Two identical plates, front and rear, carry a balancing robot's tilt sensors and join the two halves of its lower bar. Twenty a year.

Measure x from the middle and z from the floor. The bar is 2.7 mm thick, from z 52 to 72, with a gap from x -19 to 19. M2 screws pass at x ±25, z 57 and 67, and one more at x 0, z 54. That one also clamps a 2.7 mm plywood filler, which lies between the plates from z 20 to 60 and is 10 mm wide at the screw. Heads must be flush in front.

The axle is at z 35. Two sensor boards stand square to it on 1 mm foam tape, their inner faces at x -6 and 6. Their lower edges rest at z 28 on the left and 25.5 on the right, which puts the chips on the axle. Plugs sit on their outer faces, between 7.6 and 10.2 mm from the middle, with tops at z 57.4 and 58.4. They are deeper than the whole carrier and must lift 6 mm to come off. Keep 15 mm clear of the floor.

A T-shaped plate does both jobs. The crossbar, 60 x 23 mm, laps 11 mm over each half of the bar. The stalk is 10 mm wide, so with the foam the boards stand 6 mm from the middle.

The foot is 19 mm wide and ends at z 20. Its two ledges, at z 28 and 25.5, set the chips' height without measuring. Beside the stalk a 7 mm slot on each side lets the plug pass through the plate. The slots end at z 65 and 66.5, so the plugs can lift 7.6 and 8.1 mm against the 6 mm they need. Above them 10 and 8.5 mm of crossbar still tie the halves together.

Plywood of 2.7 mm, laser cut, suits these light loads. Countersinks of 4.6 mm sink the heads. The rear plate has them too, which keeps it to one part, and there they lie hidden against the bar.

The model, in build123d:

```python
"""Sensor plate, drawn lying flat: y is the height above the floor, and the top face looks forward."""

from build123d import *

PLY = 2.7  # bamboo plywood
SCREW_HOLE = 2.4
SINK_D = 4.6  # its countersink, which leaves the head 0.1 under the face
BAR_Z = 52  # underside of the lower bar
TEE_W, TEE_TOP, TEE_R = 60, 75, 4
TEE_SCREWS = [(x, z) for x in (-25, 25) for z in (57, 67)]
STALK_W, STALK_SCREW_Z, FILLER_TOP = 10, 54, 60
TEE_BOLTS = TEE_SCREWS + [(0, STALK_SCREW_Z)]
SLOT_W, SLOT_TOP, SLOT_R = 7, (65, 66.5), 2.5  # left, right; a plug lifts off its pins with 1.5 to spare
FOOT_W, FOOT_Z, LEDGE_Z = 19, 20, (28, 25.5)


def corners(sketch, places):
    """The sketch's corners at these places."""
    return [v for v in sketch.vertices() if any(abs(v.X - x) + abs(v.Y - y) < 0.01 for x, y in places)]


def both_sides(places):
    return [(side * x, y) for side in (-1, 1) for x, y in places]


def stalk_outline(top):
    """The stalk and its foot, with a ledge for each board that sets its chip on the axle."""
    with BuildSketch() as outline:
        Polygon((-FOOT_W / 2, FOOT_Z), (FOOT_W / 2, FOOT_Z), (FOOT_W / 2, LEDGE_Z[1]), (STALK_W / 2, LEDGE_Z[1]), (STALK_W / 2, top),
                (-STALK_W / 2, top), (-STALK_W / 2, LEDGE_Z[0]), (-FOOT_W / 2, LEDGE_Z[0]), align=None)
        fillet(corners(outline, both_sides([(FOOT_W / 2, FOOT_Z)])), 1.5)
    return outline.sketch


slots = [(side * (STALK_W + SLOT_W) / 2, top) for side, top in zip((-1, 1), SLOT_TOP)]
with BuildPart() as plate:
    with BuildSketch() as face:
        with Locations((0, BAR_Z)):
            RectangleRounded(TEE_W, TEE_TOP - BAR_Z, TEE_R, align=(Align.CENTER, Align.MIN))
        with Locations(slots):
            RectangleRounded(SLOT_W, TEE_TOP - BAR_Z, SLOT_R, align=(Align.CENTER, Align.MAX), mode=Mode.SUBTRACT)  # room for the plugs
        add(stalk_outline(FILLER_TOP))
        fillet(corners(face, both_sides([(STALK_W / 2 + SLOT_W, BAR_Z)])), SLOT_R)
    extrude(amount=PLY)
    with Locations([(x, z, PLY) for x, z in TEE_BOLTS]):
        CounterSinkHole(SCREW_HOLE / 2, SINK_D / 2, counter_sink_angle=90)

result = plate.part
```
